Seal a round encoder cable where it leaves a motor's rear cover, to IP55. Datum: the outer seat on the cover, distances outward along the cable.

- Cable jacket: 6.8 mm diameter.
- Cover: 8.8 mm hole through a wall about 2 mm thick, below the seat.
- Outlet block, fixed on the seat afterwards: a hollow 21.2 × 12.8 mm and 5.4 mm high, then a roof from 5.4 to 7 with another 8.8 mm hole.
- The cable may be tugged and bent in service, and must not pull out or push in.
- Temperature: -15 °C in storage, about 90 °C at work.
- Quantity: 50,000 a year.

One piece has to seal on the jacket and in two holes, so it is a sleeve with a flange in the middle. Nitrile rubber stands the heat and oily surroundings, and a plain turned shape moulds in a simple tool parted under the flange.

The bore equals the jacket, 6.8 mm, and is glued to it. The necks are 9.3 mm free in holes of 8.8 mm, so the wall goes from 1.25 to 1.0 mm, a squeeze of one fifth, and presses on the jacket all round.

The flange is 11.6 mm across and cannot pass either hole. It is 6.4 mm high in a room of 5.4 mm, so closing the block compresses it by 1 mm against the cover and under the roof. The stem reaches 3.5 mm inward, past the cover's wall. In the closed block the top stands at least 0.5 mm proud of the roof, so that the cable bends over rubber. Closing the block can lower the top by the same 1 mm, so the neck above the flange is 2.1 mm long for a roof 1.6 mm thick, and the free top lies at 8.5 mm. A neck of 1.1 mm would stand proud only while the flange is free: in the closed block its top would lie up to 0.5 mm below the roof's outer face, and the cable could bend against the hole's hard edge. Ends are chamfered to start into the holes.

The part in build123d (millimetres):

```python
"""Cable bush. Drawn free. It is glued to the jacket; the holes of cover and outlet squeeze it on to the jacket, and its flange is shut between them."""

from build123d import *

BLOCK_H = 7
BLOCK_WALL = 1.6
CABLE_D, BUSH_D, BUSH_PROUD = 6.8, 8.8, 0.5
BUSH_FLANGE, BUSH_STEM, BUSH_SQUEEZE, BUSH_TIGHT = 11.6, 3.5, 1, 0.5


def spun(points):
    """A half section through (radius, z), ready to be revolved about Z."""
    with BuildSketch(Plane.XZ) as half:
        with BuildLine():
            Polyline(*points, close=True)
        make_face()
    return half.sketch


bore, neck, flange, top = CABLE_D / 2, (BUSH_D + BUSH_TIGHT) / 2, BUSH_FLANGE / 2, BLOCK_H + BUSH_SQUEEZE + BUSH_PROUD  # closing the block can lower the top by the squeeze
shoulder = BLOCK_H - BLOCK_WALL + BUSH_SQUEEZE
with BuildPart() as bush:
    revolve(spun([(bore, -BUSH_STEM), (neck - 0.3, -BUSH_STEM), (neck, 1 - BUSH_STEM), (neck, 0), (flange, 0), (flange - 0.1, shoulder), (neck, shoulder), (neck, top - 0.3), (neck - 0.3, top), (bore, top)]))

result = bush.part
```
